Design the core tube of a rope drum for an anchor winch. Rope winds directly on it, and it runs loose on a 25.4 mm shaft when the anchor falls.

From the tube's mid-plane:

- Two 316 hubs, bored 41 mm, to be welded on. Each bore spans 101 to 111.5 mm, and the hub is 45 mm across at its inner end.
- Two nylon bushes, 33.1 mm outside, from 86.25 to 109.25 mm. Each has a 33.6 mm snap barb, about 1 mm long, at its outer end.
- A rope eye of 7.94 mm rod, to be welded in. Its legs are 20 mm apart across the axis, 81.5 mm from mid-plane, with feet 16 mm from the axis.

Rope pull is 4 kN anywhere along the core, with 110 N m of torque. A small core gives more pull. Salt water. Quantity: 250 a year.

Stock 316 tube with a 31.75 mm bore clears the shaft and welds to the hubs. Turned to 43 mm outside, it stays just under the hubs' 45 mm noses. With 4 kN midway between the bushes, bending is 4,000 x 195.5 / 4 = 195 N m, or about 36 MPa, so the core can stay this small.

Each end is turned down to 40.95 mm for 10.5 mm. The shoulders set the distance between the hubs without a gauge.

The bush seats are 33 mm, which grips the nylon by 0.1 mm. They are 25.25 mm deep and end on the smaller bore, which stops the bush. A groove of 34 mm, 2.5 mm wide, catches the barb. The hub welds lie over these seats, so they are sized after welding, in a drill jig.

Two milled sockets of 8.2 mm locate the eye's legs for welding. Their flat floors, 16 mm from the axis, don't break into the bore.

CAD program (OpenSCAD, mm):

```openscad
// Drum tube.

$fn = 96;

DRUM_X = -7;
DRUM_W = 253;
CORE_D = 43;
HUB_H = 19.5;
NOSE_H = 6;
SPIGOT_L = 5.5;
SLIP_FIT = 0.05;
SEAT_DEPTH = 20.5;
TUBE_BORE = 31.75;  // the bore of the stock tube
TUBE_END_D = 41;
BUSH_D = 33;
BUSH_L = 23;
SNAP_PLAY = 0.25;
BUSH_SUNK = 2.25;
GROOVE_D = 34;
GROOVE_W = 2.5;
EYE_X = 74.5;
EYE_R = 10;
SOCKET_D = 8.2;
SOCKET_FLOOR = 16;  // under the weld beads at the eye's feet
HUB_L = SPIGOT_L + HUB_H + NOSE_H;
HUB_FACE = DRUM_W / 2 + SPIGOT_L;
TUBE_L = 2 * (HUB_FACE - SEAT_DEPTH);
TUBE_END_L = HUB_L - SEAT_DEPTH;
CHAMFER = 0.5;
eps = 0.01;

module groove() {
    translate([0, 0, TUBE_L / 2 + SNAP_PLAY - BUSH_SUNK - GROOVE_W])
        cylinder(h = GROOVE_W, d = GROOVE_D);
}

module sockets() {
    for (x = [-EYE_R, EYE_R])
        translate([x, -SOCKET_FLOOR, EYE_X - DRUM_X])
            rotate([90, 0, 0])
                cylinder(h = CORE_D, d = SOCKET_D);
}

module bush_seat() {
    translate([0, 0, TUBE_L / 2 - BUSH_SUNK - BUSH_L])
        cylinder(h = BUSH_SUNK + BUSH_L + eps, d = BUSH_D);
    groove();
    translate([0, 0, TUBE_L / 2 - CHAMFER])
        cylinder(h = CHAMFER + eps, r1 = BUSH_D / 2, r2 = BUSH_D / 2 + CHAMFER + eps);
}

module tube() {
    difference() {
        union() {
            cylinder(h = TUBE_L - 2 * TUBE_END_L, d = CORE_D, center = true);
            cylinder(h = TUBE_L, d = TUBE_END_D - SLIP_FIT, center = true);
        }
        cylinder(h = TUBE_L + 2 * eps, d = TUBE_BORE, center = true);
        bush_seat();
        mirror([0, 0, 1]) bush_seat();
        sockets();
    }
}

tube();
```
